This shaft carries the rotor of a drone motor and its propeller at 10,000 rpm. Heights in mm are from the motor's mounting face.

1. Two bearings of 6 bore have their inner rings, 8.9 outside, at 4 to 9 and 35 to 40. The shaft slides into them.
2. An M3 screw with a washer under the lower ring holds the shaft in and carries the lift, 50 N upward.
3. An O-ring, 6 x 1.5, lies on the upper ring. The shaft must squeeze it by 0.35.
4. The rotor's aluminium hub, bore 6.5, sits from 46 to 54 and is pressed on.
5. The propeller, bore 6.1, lies from 54 to 63.5. Above it goes an M6 lock nut 9.1 high, tightened to 4 N m, with about two threads showing.

Dust and damp air reach it. 8,000 a year.

One collar does two jobs. Its lower face at 41.15 leaves the O-ring 1.15 of its 1.5. Its upper face at 46 supports the hub when the nut pulls. At 4 N m the nut pulls with about 4/(0.2 x 0.006) = 3.3 kN. The collar's ring, 8.8 over 6.53, has 27 mm², so the aluminium sees 122 MPa, which 6061 stands. The collar is also just smaller than the bearing's inner ring.

Heading forms the collar from thinner wire, where turning would waste about half of a 9 mm bar. Stainless 420 resists damp and can be hardened, and the fits are then ground: 5.99 to slide in the bearings, 6.53 to press into the hub.

The foot ends level with the lower ring, with an M3 thread 7 deep. The 6 mm end for the M6 thread runs to 75, which leaves 2.4 above the nut.

The part in CadQuery (millimetres):

```python
"""Motor shaft."""

import cadquery as cq

M3 = 3
LEAD_IN = 0.3
BOSS_TOP = 40
BEARING_WIDE = 5
BEARING_Z = (4, BOSS_TOP - BEARING_WIDE)
BELL_ROOM = 46
SHAFT_D = 6
SHAFT_FOOT = BEARING_Z[0]
SHAFT_TOP = 75
COLLAR_D = 8.8
SEAT_D = 6.5
SEAT_TOP = 53.5
SHAFT_TAP = 7
PRELOAD_CORD, PRELOAD_SQUEEZE = 1.5, 0.35  # 29 N, and 5 N with both bearings at their narrowest
COLLAR_Z = BOSS_TOP + PRELOAD_CORD - PRELOAD_SQUEEZE
JOURNAL = SHAFT_D - 0.01
PRESS = 0.03

c, r, seat = LEAD_IN, SHAFT_D / 2, (SEAT_D + PRESS) / 2

profile = [
    (M3 / 2, SHAFT_FOOT),
    (JOURNAL / 2 - c, SHAFT_FOOT),
    (JOURNAL / 2, SHAFT_FOOT + c),
    (JOURNAL / 2, COLLAR_Z),
    (COLLAR_D / 2, COLLAR_Z),
    (COLLAR_D / 2, BELL_ROOM),
    (seat, BELL_ROOM),
    (seat, SEAT_TOP - 0.5),
    (r, SEAT_TOP),
    (r, SHAFT_TOP - 0.6),
    (r - 0.6, SHAFT_TOP),
    (1, SHAFT_TOP),
    (0, SHAFT_TOP - 1.7),
    (0, SHAFT_FOOT + SHAFT_TAP + 2.7),
    (1.25, SHAFT_FOOT + SHAFT_TAP + 2),
    (1.25, SHAFT_FOOT + SHAFT_TAP),
    (M3 / 2, SHAFT_FOOT + SHAFT_TAP),
]

result = cq.Workplane("XZ").polyline(profile).close().revolve(360, (0, 0), (0, 1))
```
